This plate closes the motor end of a linear module's channel and carries one end of its cover. Take heights from the channel's underside and widths from its centreline. The channel is 94 wide and 58 high, with M3 threads at ±41.5, 7 high, and ±43.5, 54 high. The cover's underside is at 87. Its two M3 screws come from above at ±17.2, 4.5 mm inside the channel's end. The cover's skirts are 82 apart inside and hang down to 77, level with the plate. A cable clamp on the channel's floor, 58 wide and from 8 to 18 high, sticks out 2 mm past the channel's end with six leads in it. The plate has to come off while clamp and leads stay. The motor begins 24 mm inside. Plate and cover must be earthed through their screws. Quantity: 1,000 a year.

It carries almost no load and has one bend, so it is laser cut from 1.5 mm DC01 and folded, which needs no tool of its own. The top folds inward into a 10.5 mm flange under the cover. In 1.5 mm of sheet an M3 would find only three threads, so the flange has two 4.2 mm holes for clinch nuts. Their edges lie only 1.4 mm from the bend, which would pull finished holes oval, so they are laser cut at 3 mm and drilled to 4.2 mm after folding.

The leads settle the lower edge. A notch 59 mm wide and open downward clears the clamp by 0.5 mm at each side and on top, and the plate lifts away past it. The bottom edge stays 0.5 mm above the channel's underside, so it never touches the machine's frame.

Above 62 mm the sides slope in to a 74 mm top. At full width they would run into the cover's skirts. The finish is black powder, masked at the screws' seats so that they make the earth contact. The clinch nuts' holes and the steel under the nuts are masked too, and the nuts are pressed in afterwards, because the cover's earth runs through them.

The part in FreeCAD (millimetres):

```python
"""Motor end plate, drawn lying on its outer face.

X is the width from the centreline and Y the height over the channel's underside.
Z runs inward from the plate's outer face; the channel's end is at Z = 1.5.
"""

import math

import FreeCAD as App
import Part
from FreeCAD import Vector

CLEAR = {3: 3.4, 4: 4.5, 5: 5.5, 6: 6.6}
GUIDE_H = 30
WIDTH = 94
HEIGHT = 58
BEAD_W = 7
BEAD_H = 8
SEAT_Z = 8
MOUNT_Y = 41.5
END_HOLES = [(side * y, z) for side in (-1, 1) for y, z in ((MOUNT_Y, 7), (WIDTH / 2 - BEAD_W / 2, HEIGHT - BEAD_H / 2))]  # M3
AXIS_RISE = 18
AXIS_Z = SEAT_Z + GUIDE_H + AXIS_RISE
PLATE_H = 62
COVER_W = 86
COVER_Z = AXIS_Z + PLATE_H / 2  # the cover's underside
RIB_PITCH = COVER_W / 20
COVER_SCREW_Y = 4 * RIB_PITCH  # the cover's screws, each side of the centreline
COVER_SCREW_IN = 6  # from the cover's ends
SHEET_T, SHEET_R, SHEET_LIFT, SHEET_CORNER = 1.5, 1, 0.5, 2
SHEET_KNEE_Z, SHEET_TOP_W = 62, 74
SHEET_FLANGE = 10.5  # takes the cover's screws
CLINCH_HOLE = 4.2
GRIP_W = 58
GRIP_H = 5
GRIP_Z = SEAT_Z + GRIP_H  # where its halves meet
NOTCH_W, NOTCH_Z = GRIP_W + 1, GRIP_Z + GRIP_H + 0.5  # open downward: the end plate comes off and leaves the leads


def mirrored(half):
    """A whole outline from its right half, listed from the bottom up."""
    return [*half, *[(-u, v) for u, v in reversed(half)]]


def end_plate_outline(notched):
    """Up to where the flange's bend begins."""
    notch = [(NOTCH_W / 2, NOTCH_Z), (NOTCH_W / 2, SHEET_LIFT)] if notched else []
    return mirrored([*notch, (WIDTH / 2, SHEET_LIFT), (WIDTH / 2, SHEET_KNEE_Z),
                     (SHEET_TOP_W / 2, COVER_Z - SHEET_R - 2 * SHEET_T), (SHEET_TOP_W / 2, COVER_Z - SHEET_R - SHEET_T)])


notched = True

points = [Vector(x, y, 0) for x, y in end_plate_outline(notched)]
face = Part.Face(Part.makePolygon(points + points[:1]))
plate = face.extrude(Vector(0, 0, SHEET_T))
corners = [e for e in plate.Edges
           if abs(e.CenterOfMass.y - SHEET_LIFT) < 1e-6 and abs(e.CenterOfMass.z - SHEET_T / 2) < 1e-6]
plate = plate.makeFillet(SHEET_CORNER, corners)
plate = plate.cut([Part.makeCylinder(CLEAR[3] / 2, SHEET_T + 2, Vector(x, y, -1)) for x, y in END_HOLES])

# the flange, bent inward
bend_y, bend_z = COVER_Z - SHEET_R - SHEET_T, SHEET_R + SHEET_T


def flange_point(y, z):
    return Vector(-SHEET_TOP_W / 2, y, z)


def bend_arc(radius):
    """A quarter turn, from the plate to the flange."""
    d = radius * math.sqrt(0.5)
    return Part.Arc(flange_point(bend_y, bend_z - radius),
                    flange_point(bend_y + d, bend_z - d),
                    flange_point(bend_y + radius, bend_z)).toShape()


straight = Part.makePolygon([
    flange_point(COVER_Z, bend_z),
    flange_point(COVER_Z, SHEET_FLANGE),
    flange_point(COVER_Z - SHEET_T, SHEET_FLANGE),
    flange_point(COVER_Z - SHEET_T, bend_z),
])
root = Part.LineSegment(flange_point(bend_y, SHEET_T), flange_point(bend_y, 0)).toShape()
profile = Part.Wire([bend_arc(SHEET_R + SHEET_T), *straight.Edges, bend_arc(SHEET_R), root])
flange = Part.Face(profile).extrude(Vector(SHEET_TOP_W, 0, 0))
plate = plate.fuse(flange).removeSplitter()

plate = plate.cut([
    Part.makeCylinder(CLINCH_HOLE / 2, 2 * SHEET_T + 1,
                      Vector(side * COVER_SCREW_Y, COVER_Z + 1, COVER_SCREW_IN), Vector(0, -1, 0))
    for side in (-1, 1)
])

result = plate
Part.show(result)
```
